- Takes the pull of a drone's tether under its floor; 50 a year.
- Datum: the drone's middle; the part runs sideways along x.
- Two M3 x 30 screws come up from below at x = ±62, through 15 mm spacers 6 mm across, into the floor.
- A steel snap link, 3 mm thick with an eye for up to 10.2 mm, hangs at x = -24. It must swing 60° fore and aft but not wander sideways.
- Pull: 31 N downward at worst.
- Nothing limits its ends within 90 mm of the middle.
- It flies, so it should be light. Rain.

Between two screws and one hanging link, a plain round bar does the job, and its round surface lets the link swing. I saw it from 7075-T6 tube, 10 x 2 mm, to 156 mm, drill it and anodise it. It weighs about 22 g.

- 10 mm fills the link's eye with little play.
- The pull bends it by 31 × 38 × 86 / 124 = 820 N mm. Over 85 mm³ that is 10 MPa.
- Two 3.1 mm cross holes at x = -27.5 and -20.5 take 3 mm pins, which leave 4 mm between them for the 3 mm link. They run level, so they cut the tube where a downward pull stresses it least. The pins sit 0.1 mm loose, so I glue them in; they are 16 mm long and stand out 3 mm on each side to stop the link.
- The screw holes are 3.4 mm and upright. They lie at the supports, where the bending has died away.

The model, in OpenSCAD:

```openscad
// Anchor bar. Takes the tether's pull near the middle of the aircraft.
// Drawn on end: z = 0 here is the brief's x = -78, z runs along the bar toward +x, and y is up in the drone.

$fn = 96;

PIN_HOLE = 3.1;
ANCHOR_X = 62;
ANCHOR_D = 10;
ANCHOR_WALL = 2;
ANCHOR_L = 156;
SHACKLE_X = -24;
SHACKLE_PINS = [SHACKLE_X - 3.5, SHACKLE_X + 3.5];  // they keep the shackle from sliding
ANCHOR_HOLE = 3.4;
eps = 0.01;

module tube(d, wall, length) {
    difference() {
        cylinder(d = d, h = length);
        translate([0, 0, -eps])
            cylinder(d = d - 2 * wall, h = length + 2 * eps);
    }
}

// A hole through both walls, along the given rotation of z
module cross_hole(d, x, turn) {
    translate([0, 0, ANCHOR_L / 2 + x])
        rotate(turn)
            cylinder(d = d, h = ANCHOR_D + 2 * eps, center = true);
}

difference() {
    tube(ANCHOR_D, ANCHOR_WALL, ANCHOR_L);

    for (x = [-ANCHOR_X, ANCHOR_X])
        cross_hole(ANCHOR_HOLE, x, [-90, 0, 0]);

    for (x = SHACKLE_PINS)
        cross_hole(PIN_HOLE, x, [0, 90, 0]);
}
```
